The rear half of a tilting camera housing closes a front half at the plane of the tilt axis, where the outline is 27.4 x 22.0 mm with 3 mm corners. From the centre of that axis (x across, y aft, z up), the housing turns through 90°, from looking ahead to looking down, in 6.65 mm bores of two side walls, whose inner faces stand at x ±14.2. A wall stands 14 mm behind the axis; above that height it leans forward, to within 13.2 mm of the axis. Inside, a servo 12.8 mm long and 6.4 mm high begins at x −11.6 and reaches 3.5 mm behind the axis. Its 2.8 mm output leaves along the axis on one side, three 0.5 mm wires on the other. A flat cable 6 mm wide, at x 5.3, runs aft and down to a fixed board and must not twist. The front half has pilot holes for 1.4 mm screws at (6, 6.8) and (−6, −6.8) in x and z. Servo torque is at most 12 N mm; 200,000 a year.

Splitting the housing through its axis lets camera and servo be laid in from behind, and each half moulds without slides. This half is ABS with 1 mm walls and carries half of each 6.4 mm trunnion, out to x ±16. Their 4.4 mm bores pass the servo's output on one side and its wires on the other, so the tilt only twists the wires.

The back is 11 mm deep and tapers, so that its corners stay within about 12.3 mm of the axis and clear the wall behind as it turns. Seven small ribs run over its top.

For the flat cable a window, 7 mm wide at its inner end, opens the back and the underside below z 1. The cable can then swing from aft to down and only bends. Its sides lean 3°, since the mould halves shut on each other there. Two wells take the screw heads below the surface.

The part in CadQuery (millimetres):

```python
"""Camera back."""

import math
import cadquery as cq

WALL = 1.0
TALL_DRAFT = 0.6  # deep walls, bosses and ribs
SHUT_OFF = 3.0  # seams, notches and stops lean so far where the halves of a mould shut on each other
RIB = 1.0
SLIP = 0.15  # seats of what is slipped in or glued
SMALL_CLEAR = 1.6
SMALL_POCKET = 2.9
SMALL_WELL = 4.7
CHEEK_IN = 14.2
CAMERA_BACK = [(0, 27.4, 22.0, 3.0), (3.0, 27.2, 21.6, 3.0), (8.0, 26.6, 17.4, 3.0), (11.0, 25.4, 10.0, 3.0)]  # y, width, height, radius
LENS_X = 5.3
TRUNNION_D, TRUNNION_BORE, TRUNNION_END = 6.4, 4.4, 16.0
CAMERA_SCREWS = [(6, 6.8), (-6, -6.8)]  # x, z
CAMERA_RIBS, CAMERA_RIB_PITCH = 7, 2.5
FLAT_CABLE_W = 6.0
FLAT_WINDOW = (3.0, 1.0)
SERVO, SERVO_X, SERVO_AHEAD, SERVO_RIB_X = (12.8, 13.6, 6.4), -11.6, 10.1, -6.0


def lean(height):
    """How far a shut-off edge runs sideways over a height."""
    return height * math.tan(math.radians(SHUT_OFF))


def forward(y=0.0):
    """A workplane in (x, z) at a depth y; it faces -y."""
    return cq.Workplane("XZ", origin=(0, y, 0))


def screw_cones(d, start, end):
    """Round bosses or holes at the screws, from y = start down to end, narrowing by their draft."""
    height = start - end
    cone = cq.Solid.makeCone(d / 2, d / 2 - height * math.tan(math.radians(TALL_DRAFT)), height)
    return forward(start).pushPoints(CAMERA_SCREWS).eachpoint(lambda loc: cone.moved(loc), True)


def camera_skin(rows, inset=0.0):
    sections = []
    for y, width, height, radius in rows:
        level = y - inset * (1 if y in (rows[0][0], rows[-1][0]) else 0.3)
        section = cq.Sketch().rect(width - 2 * inset, height - 2.2 * inset).vertices().fillet(radius - inset)
        sections.append(section.moved(cq.Location(cq.Vector(0, 0, -level))))
    return forward().placeSketch(*sections).loft(ruled=True)


def flat_window():
    """The flat cable leaves the camera's back here, and only bends as the camera tilts."""
    depth = 12 - FLAT_WINDOW[0]
    flare = lean(depth)
    return (
        forward(12)
        .center(LENS_X, FLAT_WINDOW[1] - 7)
        .rect(FLAT_CABLE_W + 1 + 2 * flare, 14 + 2 * flare)
        .extrude(depth, taper=SHUT_OFF)
    )


def camera_half(rows):
    """Shell, half trunnions and the rib round the servo."""
    width = rows[0][1]
    servo = (
        forward()
        .center(SERVO_X + SERVO[0] / 2, 0)
        .rect(SERVO[0], SERVO[2] + 0.22)
        .extrude(-(SERVO[1] - SERVO_AHEAD + SLIP / 2), taper=TALL_DRAFT)
    )
    fittings = (
        forward(16)
        .center(SERVO_RIB_X, 0)
        .rect(RIB + 0.4, 24)
        .extrude(16, taper=TALL_DRAFT)
        .cut(servo)
        .union(screw_cones(SMALL_WELL + 0.7, 16, 0))
        .intersect(camera_skin(rows, WALL / 2))
    )
    half = (
        camera_skin(rows)
        .union(cq.Workplane("YZ").circle(TRUNNION_D / 2 + 1.3).extrude(CHEEK_IN - 0.2, both=True))
        .union(cq.Workplane("YZ").circle(TRUNNION_D / 2).extrude(TRUNNION_END, both=True))
        .cut(camera_skin(rows, WALL))
        .intersect(cq.Workplane("XY").box(40, 20, 40, centered=(True, False, True)))
        .union(fittings)
    )
    bore_depth = TRUNNION_END - (width / 2 - 1.3)
    for side in (1, -1):
        half = half.cut(
            cq.Workplane("YZ", origin=(side * TRUNNION_END, 0, 0))
            .circle(TRUNNION_BORE / 2)
            .extrude(-side * bore_depth)
        )
    return half


def make_camera_back():
    (y0, _, h0, _), (y1, _, h1, _) = CAMERA_BACK[1:3]
    back = camera_half(CAMERA_BACK)
    rib = (
        cq.Workplane("YZ")
        .polyline([(y0 - 1, h0 / 2 - 0.3), (y0 - 1, h0 / 2 + 0.05), (y1 - 0.6, h1 / 2 + 1.1), (y1, h1 / 2 - 0.3), (y0, h0 / 2 - 0.3)])
        .close()
        .extrude(0.6, both=True)
    )
    for k in range(CAMERA_RIBS):
        x = (k - (CAMERA_RIBS - 1) / 2) * CAMERA_RIB_PITCH
        back = back.union(rib.translate((x, 0, 0)))
    return (
        back.cut(screw_cones(SMALL_POCKET + 0.25, 12, WALL))
        .cut(forward().pushPoints(CAMERA_SCREWS).circle(SMALL_CLEAR / 2).extrude(-12))
        .cut(flat_window())
    )


result = make_camera_back()
```
